Close the open back of a robot's elbow. The cap swings with the elbow, inside an upper arm that is hollowed to 94 mm radius round the elbow joint's axis; it must never touch.

From that axis, the elbow's rear face stands 50 mm back. Its rounded edge reaches 62 mm up, 66 mm down and 45 mm to each side. Four M3 threads stand in it: 26 mm to either side at 45 mm up, and 33 mm to either side at 52 mm down.

Three things stick out behind the rear face. A motor's end projects 4 mm, low down, and a loop of cable harness bulges up to 18 mm near the height of the axis and a little above. The harness's clip is screwed on 17 mm up and 35 mm to the right, looking forward: its ear reaches 40 mm to that side, and its screw's Ø7 head projects 5.6 mm. The harness must stay free to move. Seal against oily dust with foam, 1.5 mm thick and squeezed to 1 mm. 400 a year.

The cap has to be deep near the axis and shallow at its lower edge. A plain box, 25 mm deep behind the casting, would have its lower corner √(75² + 66²) = 100 mm from the joint and strike the upper arm.

So the back is two sloping facets. They meet about 24 mm behind the casting, 16 mm above the axis, where the harness bulges, and fall away above and below. The sides also draw in by 14°, which gives the mould all the draft it needs. Edges are rounded at 6 mm, the ridge between the facets at 24 mm.

It is PC-ABS with a wall of about 2.5 mm, moulded through a film gate and painted. The four screws sit in notches open to the edge, 4 mm above the rim. Under each, a Ø6 pad passes through the foam and bears on the casting.

The part in CadQuery (millimetres):

```python
"""Elbow cap."""

import math
import cadquery as cq

COVER_WALL = 2.5
GASKET = 1
ELBOW_BACK = -50
LOW, HIGH, HALF = -66, 62, 45
CAP_PROFILE, CAP_TAPER = [(-50, 80), (-75, 16), (-56, -84)], 14
CAP_SCREWS = [(26, 45, 50), (-26, 45, 130), (-33, -52, 225), (33, -52, 315)]

NOTCH, NOTCH_WALL, COVER_HOLE, COVER_PAD = 6.4, 1.5, 3.4, 6
SEAT = 4  # height of the screws' seats over the rim
CAP_PLANE = cq.Plane(origin=(ELBOW_BACK - GASKET, 0, 0), xDir=(0, -1, 0), normal=(-1, 0, 0))
CAP_NOTCHES = [(-y, z, 180 - angle) for y, z, angle in CAP_SCREWS]  # u, v, the way that the notch opens


def notches(width, start):
    """Drafted slots round the screws, open to the cover's edge."""
    wires = []
    for h in (start, 45):
        r = width / 2 + (h - SEAT) * math.tan(math.radians(1))
        wires.append(
            cq.Workplane("XY", origin=(0, 0, h))
            .moveTo(0, r)
            .threePointArc((-r, 0), (0, -r))
            .lineTo(24, -r - 1)
            .lineTo(24, r + 1)
            .close()
            .val()
        )
    slot = cq.Solid.makeLoft(wires, True)
    return cq.Workplane("XY").newObject(
        [
            slot.moved(cq.Location(CAP_PLANE) * cq.Location((u, v, 0), (0, 0, 1), angle))
            for u, v, angle in CAP_NOTCHES
        ]
    )


def cap_body(wall):
    """The elbow's cap: its rim drawn in toward the rear, and cut to two facets."""
    rim = ELBOW_BACK - GASKET + bool(wall)
    wires = []
    for x in (rim, rim - 36):
        inset = wall + 0.6 + (ELBOW_BACK - GASKET - x) * math.tan(math.radians(CAP_TAPER))
        w, lower, upper = HALF - inset, 27 - inset, 41 - inset
        bottom, top = LOW + inset, HIGH - inset
        wires.append(
            cq.Workplane("YZ", origin=(x, 0, 0))
            .moveTo(-w + lower, bottom)
            .lineTo(w - lower, bottom)
            .tangentArcPoint((w, bottom + lower), relative=False)
            .lineTo(w, top - upper)
            .tangentArcPoint((w - upper, top), relative=False)
            .lineTo(-w + upper, top)
            .tangentArcPoint((-w, top - upper), relative=False)
            .lineTo(-w, bottom + lower)
            .tangentArcPoint((-w + lower, bottom), relative=False)
            .close()
            .val()
        )

    facets = [(x + 1.05 * wall, z) for x, z in CAP_PROFILE]
    rear = (
        cq.Workplane("XZ")
        .polyline([(-40, facets[0][1]), *facets, (-40, facets[-1][1])])
        .close()
        .extrude(60, both=True)
        .edges("<X")
        .fillet(24 - wall)
    )

    def round_the_facets(edge):
        # clear of the rim, and not the two lines where the facets blend into each other
        c = edge.Center()
        return edge.BoundingBox().xmax < rim - 2 and (abs(c.y) > 1 or abs(c.z) > 40)

    return (
        cq.Workplane(obj=cq.Solid.makeLoft(wires, True))
        .intersect(rear)
        .edges()
        .filter(round_the_facets)
        .fillet(6 - wall)
    )


def make_elbow_cap():
    outside = cap_body(0).cut(notches(NOTCH, SEAT), clean=False)

    # the room inside, less the bosses round the screws
    room = cap_body(COVER_WALL).cut(notches(NOTCH + 2 * NOTCH_WALL, -2), clean=False)
    room = cq.Workplane(obj=max(room.solids().vals(), key=lambda s: s.Volume()))

    # The pads stand through the gasket on the casting, so that the screws clamp solid plastic.
    points = [(u, v) for u, v, _ in CAP_NOTCHES]
    screw_pads = (
        cq.Workplane(CAP_PLANE)
        .workplane(offset=-GASKET)
        .pushPoints(points)
        .circle(COVER_PAD / 2)
        .extrude(GASKET)
    )
    screw_holes = (
        cq.Workplane(CAP_PLANE)
        .workplane(offset=-GASKET - 1)
        .pushPoints(points)
        .circle(COVER_HOLE / 2)
        .extrude(SEAT + GASKET + 1 + 0.01)
    )
    return (
        outside.cut(room, clean=False)
        .union(screw_pads, clean=False)
        .cut(screw_holes, clean=False)
    )


result = make_elbow_cap()
```
